Nineteen of these, joined end to end by steel pins 2 mm in diameter and 30 mm long, make one track of an indoor robot; 760,000 are needed a year. Each track runs round two pulleys on axles 128 mm apart. A pulley is 57.7 mm across and 9 mm wide, with 90 grooves 0.65 mm deep and 1.25 mm wide at the top. There is no tensioner, and a stalled motor pulls 13 N at the rim, so the track must hold its own tension. It must grip hard floors, stay on the pulleys when the robot turns on the spot, and let a beginner push the pins in by hand without clips. Accessories screw on through two 4 mm holes 16 mm apart across the track. There is room for 22 mm either side of the pulley's mid-plane, except inside the loop, where the frame and its screw heads come within 8.9 mm of that plane on one side, up to 20 mm above the axles.

Grip, stretch and pin retention all call for rubber, so I mould the link in 70 Shore A silicone, with two side cores for the pin holes.

To mesh every time, a link spans exactly eleven grooves. With 19 links that fixes the pitch at 23.66 mm and carries the eyes 0.2 mm clear of the pulley. A 2 mm web arches over the rim, and seven small teeth engage by 0.5 mm.

The fork's 1.7 mm bore grips the pin, while the 14 mm wide tongue turns on it in a 2.2 mm bore. The tongue's hole sits 1 mm short of the pitch, so fitting stretches each link by 0.9 mm. I estimate 8 N of tension, more than half the stall pull, so the slack run should stay taut. That needs testing.

Four tapered horns, 6.5 mm long, stand 0.5 mm outside the pulley's faces at their feet and keep the track on. The link is 30 mm wide, with two tread bars that carry three pimples each.

The accessory holes don't suit M4 screws. Their centres are 3.5 mm from the pulley's faces, so an M4 button head inside the track, 7.6 mm across, overlaps the rim by 0.3 mm, and an M4 nut fits no better. An M4 countersunk head, 2.5 mm deep, is too deep for the 2 mm web. Accessories must go on with M3 countersunk screws, their heads inside, between the horns, and their nuts outside. An M3 button head would clear the pulley by 0.65 mm, but the track can shift by 0.5 mm and an M3 screw by another 0.5 mm in its hole. So I countersink the 4 mm holes from inside, 6.75 mm across, which sinks each head 0.2 mm into the web. The web itself runs 0.05 mm off the rim, so the head passes 0.25 mm outside the rim even when the track shifts. The countersinks cut up to 0.4 mm into the horns' feet, which stand 6 mm apart. They also leave only 0.4 mm of rubber at the edge of each hole, so the screws' hold needs testing too.

The model, in CadQuery:

```python
"""Track link."""

import math
import cadquery as cq

GRID = 8
SIDE_L = 144
WHEEL_Y = SIDE_L / 2 - GRID
PULLEY_D = 57.7
PULLEY_TEETH = 90
LINKS, LINK_SPAN, LINK_W = 19, 11, 30
LINK_PITCH = 4 * WHEEL_Y / (LINKS - PULLEY_TEETH / LINK_SPAN)
PIN_PATH_R = LINK_PITCH / 2 / math.sin(math.pi * LINK_SPAN / PULLEY_TEETH)
LINK_ARCH = math.sqrt(PIN_PATH_R**2 - (LINK_PITCH / 2) ** 2)  # from the pins' line to the middle of the pulley
LINK_SEAT_R = PULLEY_D / 2 + 0.05
KNUCKLE_R = 2.5
LINK_END, TONGUE_W, FORK_GAP = 8.3, 14, 14.4
WEB_T, TREAD_H, TREAD_END = 2, 3.8, 9.4
GUTTER_TOP, GUTTER_FLOOR = 5.6, 4.5
PIMPLE_D, PIMPLE_H, PIMPLE_AT, PIMPLE_STEP = 2.4, 0.6, 7, 10
HORN_AT, HORN_IN, HORN_FOOT, HORN_TIP, HORN_H = 5.7, 5, (5.4, 5.6), (1.8, 2.4), 6.5
LINK_TEETH, LINK_TOOTH_H, LINK_TOOTH = 7, 0.55, (1.05, 0.65)
LINK_HOLE = 4
SCREW_HEAD, HEAD_SUNK = 6.75, 0.2  # an accessory's M3 countersunk head lies within the web, clear of the pulley
FORK_BORE, TONGUE_BORE = 1.7, 2.2  # the fork grips the pin and the tongue turns on it
TONGUE_SHORT = 1
PIN_HOLES = [(TONGUE_SHORT - LINK_PITCH / 2, TONGUE_BORE), (LINK_PITCH / 2, FORK_BORE)]


def polar(radius, degrees):
    return radius * math.cos(math.radians(degrees)), radius * math.sin(math.radians(degrees))


def link_side():
    """A link from the side: two knuckles, two tread bars and the web that arches round the pulley."""
    pin = LINK_PITCH / 2
    ramp = math.degrees(math.atan2(TREAD_H, TREAD_END - pin) - math.acos(KNUCKLE_R / math.hypot(TREAD_H, TREAD_END - pin)))
    dx, dz = polar(KNUCKLE_R, ramp)
    mid_x, mid_z = polar(KNUCKLE_R, (ramp - 90) / 2)
    crown = LINK_SEAT_R + WEB_T
    gutter = math.sqrt(crown**2 - GUTTER_FLOOR**2) - LINK_ARCH
    seat_x = math.sqrt(LINK_SEAT_R**2 - (LINK_ARCH - KNUCKLE_R) ** 2)
    return (
        cq.Workplane("XZ")
        .moveTo(GUTTER_FLOOR, gutter)
        .lineTo(GUTTER_TOP, TREAD_H)
        .lineTo(TREAD_END, TREAD_H)
        .lineTo(pin + dx, dz)
        .threePointArc((pin + mid_x, mid_z), (pin, -KNUCKLE_R))
        .lineTo(seat_x, -KNUCKLE_R)
        .threePointArc((0, LINK_SEAT_R - LINK_ARCH), (-seat_x, -KNUCKLE_R))
        .lineTo(-pin, -KNUCKLE_R)
        .threePointArc((-pin - mid_x, mid_z), (-pin - dx, dz))
        .lineTo(-TREAD_END, TREAD_H)
        .lineTo(-GUTTER_TOP, TREAD_H)
        .lineTo(-GUTTER_FLOOR, gutter)
        .threePointArc((0, crown - LINK_ARCH), (GUTTER_FLOOR, gutter))
        .close()
    )


def link_tooth(degrees):
    root, tip = LINK_SEAT_R + 0.2, LINK_SEAT_R - LINK_TOOTH_H
    return (
        cq.Workplane("XZ", origin=(0, 0, -LINK_ARCH))
        .polyline([(tip, -LINK_TOOTH[1] / 2), (root, -LINK_TOOTH[0] / 2 - 0.1), (root, LINK_TOOTH[0] / 2 + 0.1), (tip, LINK_TOOTH[1] / 2)])
        .close()
        .extrude(HORN_IN - 0.3, both=True)
        .rotate((0, 0, -LINK_ARCH), (0, -1, -LINK_ARCH), degrees)
    )


def link_solid():
    """The link without its pin holes."""
    pimple_r = (PIMPLE_D**2 / 4 + PIMPLE_H**2) / (2 * PIMPLE_H)
    horn_y, horn_z = HORN_IN + HORN_FOOT[1] / 2, LINK_SEAT_R - LINK_ARCH
    step = 360 / PULLEY_TEETH

    link = link_side().extrude(LINK_W / 2, both=True)
    for k in range(LINK_TEETH):
        link = link.union(link_tooth(90 + step * (k - (LINK_TEETH - 1) / 2)))

    for x in (-HORN_AT, HORN_AT):
        for y in (-horn_y, horn_y):
            horn = (
                cq.Workplane("XY", origin=(x, y, horn_z))
                .rect(*HORN_FOOT)
                .workplane(offset=-HORN_H)
                .center(0, math.copysign(0.7, -y))
                .rect(*HORN_TIP)
                .loft()
            )
            link = link.union(horn)

    pimples = (
        cq.Workplane("XY", origin=(0, 0, TREAD_H + PIMPLE_H - pimple_r))
        .rarray(2 * PIMPLE_AT, PIMPLE_STEP, 2, 3)
        .sphere(pimple_r)
    )
    link = link.union(pimples)

    fork_gap = cq.Workplane("XY").center(LINK_END + GRID / 2, 0).box(GRID, FORK_GAP, 4 * TREAD_H)
    tongue_sides = (
        cq.Workplane("XY")
        .pushPoints([(-LINK_END - GRID / 2, -LINK_W / 2), (-LINK_END - GRID / 2, LINK_W / 2)])
        .box(GRID, LINK_W - TONGUE_W, 4 * TREAD_H)
    )
    link = link.cut(fork_gap).cut(tongue_sides)

    # countersunk from inside the track
    inside = cq.Workplane(cq.Plane(origin=(0, 0, horn_z + HEAD_SUNK), xDir=(1, 0, 0), normal=(0, 0, -1)))
    screws = [(0, -GRID), (0, GRID)]
    link = link.copyWorkplane(inside).pushPoints(screws).cskHole(LINK_HOLE, SCREW_HEAD, 90)
    return link.cut(inside.pushPoints(screws).circle(SCREW_HEAD / 2).extrude(HORN_H))


link = link_solid()
for x, bore in PIN_HOLES:
    link = link.cut(cq.Workplane("XZ").center(x, 0).circle(bore / 2).extrude(LINK_W / 2, both=True))

result = link
```
